Datum: the centre of the controller board, seen from above.

- Job: carries heat from a unicycle's motor controller down to the aluminium floor of its box.
- The board lies 6 mm above the floor. Its power transistors surround three phase terminals at x = −78, −6 and 66, y = −13.
- A soft gap pad, 1.25 mm thick and 3 W/mK, goes on top and works squeezed to 1 mm.
- Terminals are live: no metal within 8 mm of their centres.
- Spacers, 6 mm in diameter: at y = −43 and 17 beside each terminal, and at x = −42, 30 and 102, y = −13.
- An insulating sheet begins at x = 109.
- Heat: an estimated 68 W on a long hill.
- Dry, inside a sealed box; 1,500 a year.

Filling the whole 6 mm gap with soft pad would cost 68 × 0.006 / (3 × 0.0161) = 8.4 K, averaged over the area. With 5 mm of aluminium and 1 mm of pad, the pad's share falls to 1.4 K and the metal adds almost nothing. So the plate is 5 mm thick.

It measures 216 × 80 mm, which covers the ground round all three terminals and ends 2 mm before the insulating sheet. Three 17 mm square windows keep metal away from the live terminals. Holes of 6.5 mm clear the spacers.

The spacer at x = 102 stands so near the end that a round hole would leave a strip under 2 mm wide, so that hole is open to the edge.

Plain 6061-T6 is laser-cut, then tumbled so that no burr cuts the pad. It is bonded to the floor with heat-conducting adhesive.

CAD program (CadQuery, mm):

```python
"""Heat plate."""

import cadquery as cq

PHASE_PITCH, PHASE_Y = 72, -13
PHASE_TERMINALS = [(-6 + k * PHASE_PITCH, PHASE_Y) for k in (-1, 0, 1)]
BRIDGE_SCREWS = [(x + dx, y + dy) for x, y in PHASE_TERMINALS for dx, dy in ((0, -30), (0, 30), (PHASE_PITCH / 2, 0))]
HEAT_PLATE = (216, 80, 5)
HEAT_PLATE_X = -1
SPACER_D = 6
margin = 0
thickness = HEAT_PLATE[2]

terminals = (
    cq.Workplane("XY")
    .pushPoints(PHASE_TERMINALS)
    .rect(17 - 2 * margin, 17 - 2 * margin)
    .extrude(thickness)
    .edges("|Z")
    .fillet(2)
)

screws = cq.Workplane("XY").pushPoints(BRIDGE_SCREWS).circle(SPACER_D / 2 + 0.25).extrude(thickness)

# the last hole is open to the edge
opening = (
    cq.Workplane("XY")
    .box(2 * SPACER_D, SPACER_D + 0.5, thickness, centered=(False, True, False))
    .translate((*max(BRIDGE_SCREWS), 0))
)

sheet = (
    cq.Workplane("XY")
    .center(HEAT_PLATE_X, PHASE_Y)
    .rect(HEAT_PLATE[0] + 2 * margin, HEAT_PLATE[1] + 2 * margin)
    .extrude(thickness)
    .edges("|Z")
    .fillet(3)
    .cut(terminals)
    .cut(screws)
    .cut(opening)
)

result = sheet
```
